A short shaft links a servo's output gear to the angle sensor below it, supports that gear, and must stay put when the gear is pulled off. Measured from its lower end, the sensor's hub grips it up to 1.75 mm inside a 2.46 mm round recess; a 1.23 mm case bore guides it from 2.4 to 4.1 mm; a gear with the same bore spins on it at up to about 900 rpm from 4.1 to 7.2 mm; and the output gear's socket runs from 7.25 to 10 mm. Both sockets are 1.18 mm with a flat 0.31 mm off the axis over their last 1.4 mm, facing the same way; tooth and arm forces bend the shaft with up to 39 N mm at 7.25 mm, and 300,000 are used a year.

The bores set a 1.2 mm shaft, 10 mm long. Its section modulus is 0.17 mm³, so 39 N mm gives about 230 MPa, against a yield of about 400 for cold-worked brass.

To keep it in place I give it a collar, 1.9 mm across, from 1.75 to 2.35 mm. It sits on the sensor's hub and has 0.05 mm of room under the case, so it can go neither up nor down.

Turning that collar would mean cutting away most of a 1.9 mm bar along the whole length. At this volume, heading from brass wire is quicker and wastes little: one blow upsets the collar and forms the lower flat. The upper flat is trimmed in line with it.

Each flat lies 0.35 mm from the axis and is 1.5 mm long. The sockets' flats are slightly closer in, so they press on it and leave no lash. With one flat at each end, the gear and sensor go together in one position only. The ends are chamfered 0.2 mm.

CAD program (build123d, mm):

```python
"""Feedback shaft. Joins the output gear to the potentiometer by a flat at each end; the third gear runs on it, above the deck."""

from build123d import *

SHAFT_D, SHAFT_Z, SHAFT_L, SHAFT_CHAMFER = 1.2, 8.4, 10, 0.2
FLAT_AT, FLAT_L = 0.35, 1.5  # one flat at each end, on the same side: from the axis, and its length
COLLAR_D, COLLAR_H = 1.9, 0.6  # shut in between the potentiometer and the deck
POT_SPIGOT_H = 0.45
POT_SEAT_Z = 10.3
COLLAR_Z = POT_SEAT_Z + POT_SPIGOT_H - COLLAR_H
ON_BASE = (Align.CENTER, Align.CENTER, Align.MIN)

with BuildPart() as shaft:
    Cylinder(SHAFT_D / 2, SHAFT_L, align=ON_BASE)
    chamfer(shaft.edges().filter_by(GeomType.CIRCLE), SHAFT_CHAMFER)
    with Locations((0, 0, COLLAR_Z - SHAFT_Z)):
        Cylinder(COLLAR_D / 2, COLLAR_H, align=ON_BASE)
    with Locations([(FLAT_AT, 0, z) for z in (0, SHAFT_L - FLAT_L)]):
        Box(SHAFT_D, SHAFT_D, FLAT_L, align=(Align.MIN, Align.CENTER, Align.MIN), mode=Mode.SUBTRACT)

result = shaft.part
```
